Needed: 600 pins a year, two to a robot arm, each holding a levelling rod's ball joint on an iron lever. Starting from the lever's machined face there is a 16 mm H7 bore, 9 mm deep, with an M10 thread below it to 26 mm. On the face lie a 4.5 mm spacer ring and then the joint's ball, 21 mm wide with a 16 mm bore. The rod pulls or pushes across the pin with up to 6 kN at the ball's centre, 15 mm off the face, and ball and spacer must be clamped with 20 kN. The eye round the ball is 40 mm in diameter and 15 mm wide, with an opening of about 24 mm; if its race wears out, the rod must not drop off. Access is from the ball's side only.

The side load bends the pin at the lever's face: 6,000 × 15 = 90 N·m on a 16 mm shank is about 225 MPa. That is the most the shank could see, for the clamping takes the moment first and keeps it off the thread: under 20 kN the spacer, 29 mm wide, starts to lift off the lever only at 20,000 × (29² + 16²) / (8 × 29) = 95 N·m. That is little to spare, so the 20 kN must be reached. The shank runs 8 mm into the bore as a pilot, 0.02 mm under size, and takes the side force that friction does not hold; it is too short to hold the moment alone. The M10 thread below only clamps.

That clamping settles the steel. In the Ø7.7 relief above the thread, 20 kN makes 430 MPa, which plain C45 would not hold, so the pin is 42CrMo4, quenched and tempered, which yields at 650 MPa or more; soft-annealed bar, at about 420 MPa, would not do.

The head is 40 mm wide, like the eye, so a worn-out eye with its 24 mm opening cannot slide over it. It is 5 mm thick with an 8 mm hexagon socket, which suits access from one side. The whole form is turned from bar; only the socket is broached.

The part in FreeCAD (millimetres):

```python
"""Crank pin. Its head is as wide as the rod's eye.

z = 0 is the head's underside, which bears on the ball; the thread points down, and the lever's face lies at z = -25.5.
"""

import FreeCAD as App
import Part
from FreeCAD import Vector
from math import cos, pi, radians, sin, tan

LEAD_IN = 0.5
PITCH = {3: 0.5, 4: 0.7, 5: 0.8, 6: 1, 8: 1.25, 10: 1.5, 12: 1.75, 16: 2}
DRILL_POINT = 140
PILOT_PLAY = 0.02  # off the diameter of a spigot in an H7 bore
EYE_D = 40
BALL_WIDTH = 21
PIN_D, PIN_HEAD, PIN_PILOT, PIN_THREAD, PIN_SOCKET, SPACER = 16, (20, 5), 8, (10, 15), (8, 6), (29, 4.5)
CRANK_PIN_HEAD = EYE_D
ALONG_Z = Vector(0, 0, 1)


def turn(profile):
    """Revolves corners (radius, height) about the z axis."""
    points = [Vector(r, 0, z) for r, z in profile]
    section = Part.Face(Part.makePolygon(points + points[:1]))
    return section.revolve(Vector(0, 0, 0), ALONG_Z, 360)


def drill(diameter, top, depth):
    radius = diameter / 2
    point = radius / tan(radians(DRILL_POINT / 2))
    return turn([(0, top), (radius, top), (radius, top - depth), (0, top - depth - point)])


def spigot(diameter):
    return (diameter - PILOT_PLAY) / 2


def threaded_end(diameter, pitch, start, end, relief):
    """Corners of a thread from its shoulder to its chamfered tip, with a relief of that (diameter, width)."""
    way, r = 1 if end > start else -1, diameter / 2
    return [(relief[0] / 2, start), (relief[0] / 2, start + way * relief[1]), (r, start + way * relief[1]), (r, end - way * pitch * 0.75), (r - pitch * 0.75, end)]


PIN_SHANK = BALL_WIDTH + SPACER[1] + PIN_PILOT
PIN_END = -PIN_SHANK - PIN_THREAD[1]


def hexagon(across, start, end):
    radius = across / 2 / cos(pi / 6)
    points = [Vector(radius * cos(i * pi / 3), radius * sin(i * pi / 3), start) for i in range(6)]
    return Part.Face(Part.makePolygon(points + points[:1])).extrude(ALONG_Z * (end - start))


def pin_profile(head):
    return [(head / 2 - 1.5, PIN_HEAD[1]), (head / 2, PIN_HEAD[1] - 1.5), (head / 2, 0), (spigot(PIN_D), 0), (spigot(PIN_D), 1 - PIN_SHANK), (spigot(PIN_D) - LEAD_IN, -PIN_SHANK),
            *threaded_end(PIN_THREAD[0], PITCH[PIN_THREAD[0]], -PIN_SHANK, PIN_END, (7.7, 3))]


head = CRANK_PIN_HEAD

pin = turn([(0, PIN_HEAD[1]), *pin_profile(head), (0, PIN_END)])
pin = pin.cut(drill(PIN_SOCKET[0], PIN_HEAD[1], PIN_SOCKET[1] + 3))
pin = pin.cut(hexagon(PIN_SOCKET[0] + 0.05, PIN_HEAD[1] - PIN_SOCKET[1], PIN_HEAD[1] + 1))

result = pin.removeSplitter()
Part.show(result)
```
